- Watertight housing for a small work lamp on an underwater vehicle's tool bar; 5 m of pool water, 0.5 bar.
- Datum: centre of the front face; x to the right as the lamp is upright, y up, depth measured backward.
- The tool bar, a 20 mm PVC pipe, enters from −x with its axis at y = 3 and 27 mm deep. It needs 16 mm of engagement and carries the lamp.
- Lamp board: 21 mm round, 1.6 mm thick, at most 0.6 W, held by two 2.2 mm screws at y = ±7.
- A flat clear window, 3 mm thick, closes the front on a 25 × 1.5 mm O-ring. Four 2.2 × 13 mm tapping screws at x and y = ±12.5 hold it, through a 2 mm frame.
- A 4 mm lead leaves at the back. No water may creep in along it, even if its outer seal fails.
- Quantity: one a year.

Because the lamp hangs on a PVC pipe, I mill the body from a PVC block and cement it on. It is 32 mm square and 40 mm deep, in three set-ups: front and sides, back, and pipe socket.

In front, a pocket 22 mm across and 8 mm deep takes the board. Round it runs the O-ring groove, 2 mm wide and 1.15 mm deep, which squeezes the 1.5 mm cord by 23%. Four screw pilots at ±12.5 mm lie outside the groove, so their holes can't leak inward.

For the lead, a well 8 mm across and 20 mm deep goes down from the pocket at x = 6, and a 4.2 mm hole continues to the back. The well is filled with epoxy round the lead, which makes a long seal on its jacket. That alone doesn't stop water that gets inside the jacket. So before the epoxy is poured, the jacket must be stripped from the 10 mm of lead nearest the pocket, and the two cores spread apart there. Water can also creep between the strands inside a core's insulation, so in the middle of those 10 mm, 4 mm of each core must be bared, uncut, and its strands soldered solid. The epoxy then seals round each core and on the solder too.

The pipe socket stops at x = 0. That leaves 2 mm of PVC to the well, and about 3 mm to the back and to the top.

The model, in build123d:

```python
"""Lamp body. z = 0 is the sealing face; the tool bar enters from -x."""

import math
from build123d import *

X = Vector(1, 0, 0)
Z = Vector(0, 0, 1)
ZERO = Vector(0, 0, 0)
CUT = Mode.SUBTRACT
BOND = 0.1
ST22_PILOT = 1.7
DRILL_POINT = 118
PIPE = 20
SOCKET = 16
LAMP = 32
LAMP_DEPTH = 40
LAMP_CORNER = 3
LAMP_DROP = 3
LAMP_BAR_DEPTH = 27
LAMP_ROOM = 22
LAMP_ROOM_DEPTH = 8
LAMP_BOARD_PITCH = 14
LAMP_RING, LAMP_CORD, LAMP_GROOVE_WIDTH, LAMP_GROOVE_DEPTH = 25, 1.5, 2, 1.15  # O-ring 25 x 1.5
LAMP_LEAD, LAMP_LEAD_AT, LAMP_WELL, LAMP_WELL_DEPTH = 4.2, (6, 0), 8, 20
LAMP_SCREW_PITCH = 25
LAMP_PILOT_DEPTH = 9


def rod(d, start, end, way=Z, at=ZERO, mode=Mode.ADD):
    """A round boss or bore along way."""
    with BuildSketch(Plane(Vector(at) + way * start, z_dir=way)) as section:
        Circle(d / 2)
    extrude(section.sketch, amount=end - start, dir=way, mode=mode)


def turned(outline, way=Z, at=ZERO, mode=Mode.ADD):
    """An outline of (diameter, height) corners, revolved about way."""
    frame = Plane(at, z_dir=way)
    with BuildSketch(Plane(at, x_dir=frame.x_dir, z_dir=-frame.y_dir)) as section:
        Polygon(*[(d / 2, h) for d, h in outline], align=None)
    revolve(section.sketch, Axis(at, way), mode=mode)


def point_of(d):
    return d / 2 / math.tan(math.radians(DRILL_POINT / 2))


def drilled(d, depth, way, at):
    """A blind hole that ends in the drill's point."""
    turned([(0, -1), (d, -1), (d, depth), (0, depth + point_of(d))], way, at, CUT)


LAMP_SCREWS = [(a * LAMP_SCREW_PITCH / 2, b * LAMP_SCREW_PITCH / 2) for a in (-1, 1) for b in (-1, 1)]
LAMP_BOARD_SCREWS = [(0, b * LAMP_BOARD_PITCH / 2) for b in (-1, 1)]

with BuildPart() as part:
    with BuildSketch():
        RectangleRounded(LAMP, LAMP, LAMP_CORNER)
    extrude(amount=-LAMP_DEPTH)
    rod(LAMP_ROOM, -LAMP_ROOM_DEPTH, 0, mode=CUT)
    with BuildSketch():
        Circle((LAMP_RING + LAMP_CORD + LAMP_GROOVE_WIDTH) / 2)
        Circle((LAMP_RING + LAMP_CORD - LAMP_GROOVE_WIDTH) / 2, mode=CUT)
    extrude(amount=-LAMP_GROOVE_DEPTH, mode=CUT)
    rod(LAMP_WELL, -LAMP_ROOM_DEPTH - LAMP_WELL_DEPTH, 0, at=LAMP_LEAD_AT, mode=CUT)
    rod(LAMP_LEAD, -LAMP_DEPTH, 0, at=LAMP_LEAD_AT, mode=CUT)
    for at in LAMP_SCREWS:
        drilled(ST22_PILOT, LAMP_PILOT_DEPTH, -Z, at)
    for x, y in LAMP_BOARD_SCREWS:
        drilled(ST22_PILOT, 6, -Z, (x, y, -LAMP_ROOM_DEPTH))
    rod(PIPE + BOND, LAMP / 2 - SOCKET, LAMP / 2, -X, (0, LAMP_DROP, -LAMP_BAR_DEPTH), CUT)

result = part.part
```
